- Pivot of a leg joint in a walking robot. It turns with the middle link, in two bearings held by a fork.
- Datum: middle of the joint, along the axis.
- Middle link: 48 wide, bore Ø12, with a groove for a 4 × 4 × 20 parallel key at its centre. A 1 mm shim lies on each side.
- Bearings: bore 12, 8 wide, outer faces at ±33. Their inner rings end at Ø17.1; the seals beyond must not be touched.
- The link, shims and inner rings must be clamped as one stack, and come apart for service from one end.
- Room beyond the bearings: Ø24, as far as −38 at one end and +54 at the other.
- Load: 770 N at each bearing, in a swing of up to 65°.
- Six a year, indoors.

A head at one end and a nut at the other clamp the 66 mm stack. The head is Ø17 and 3 thick, so it bears on the inner ring alone and ends at −36, inside its room.

The seat is Ø11.99, a sliding fit in bearings and link. Bending where the shaft leaves the link is 770 N × 5 mm / 170 mm³ = 23 MPa, so strength doesn't set the diameter; the bearings do. I choose 42CrMo4 so that the fine thread and the shoulder stand repeated tightening.

An M12 × 1 thread runs to +49, long enough for a nut with a locking ring. A relief, Ø10.5 and 2 wide, starts 1 inside the bearing's outer face, so the nut seats on the ring and not on the thread's run-out.

Both seats and the thread are turned in one chucking. The keyway, 20 long and 2.5 deep, is milled afterwards.

The part in build123d (millimetres):

```python
"""Joint shaft."""

from build123d import *

LEAD_IN = 0.5
TUBE = 50
FORK = TUBE / 2  # from the middle to the fork's inner faces
BEARING_BORE = 12
BEARING_W = 8
SHAFT_D = 11.99
SHAFT_HEAD_D = 17
SHAFT_HEAD_T = 3
SHAFT_THREAD = 16
SHAFT_SEAT = FORK + BEARING_W  # head and nut bear here
SHAFT_RELIEF_D, SHAFT_RELIEF_W = 10.5, 2
KEY_W = 4
KEY_L = 20
KEY_IN_SHAFT = 2.5


def outline(points, mode=Mode.ADD):
    """A polygon, whichever way round its points go."""
    area = sum(a[0] * b[1] - a[1] * b[0] for a, b in zip(points, points[1:] + points[:1]))
    Polygon(*(points if area > 0 else points[::-1]), align=None, mode=mode)


def turned(profile):
    """Revolves a half section of (diameter, z) about z."""
    with BuildSketch(Plane.XZ) as half:
        outline([(d / 2, z) for d, z in profile])
    revolve(half.sketch, Axis.Z)


SHAFT_END = SHAFT_SEAT + SHAFT_THREAD
SHAFT_PROFILE = [(0, SHAFT_END), (BEARING_BORE - 1.5, SHAFT_END), (BEARING_BORE, SHAFT_END - 0.75), (BEARING_BORE, SHAFT_SEAT + 1),
                 (SHAFT_RELIEF_D, SHAFT_SEAT + 1), (SHAFT_RELIEF_D, SHAFT_SEAT + 1 - SHAFT_RELIEF_W), (SHAFT_D, SHAFT_SEAT + 1 - SHAFT_RELIEF_W),
                 (SHAFT_D, -SHAFT_SEAT), (SHAFT_HEAD_D, -SHAFT_SEAT), (SHAFT_HEAD_D, LEAD_IN - SHAFT_SEAT - SHAFT_HEAD_T),
                 (SHAFT_HEAD_D - 2 * LEAD_IN, -SHAFT_SEAT - SHAFT_HEAD_T), (0, -SHAFT_SEAT - SHAFT_HEAD_T)]

with BuildPart() as shaft:
    turned(SHAFT_PROFILE)
    with BuildSketch(Plane.YZ.offset(BEARING_BORE / 2 - KEY_IN_SHAFT)):
        SlotOverall(KEY_L, KEY_W, rotation=90)
    extrude(amount=KEY_W, mode=Mode.SUBTRACT)

result = shaft.part
```
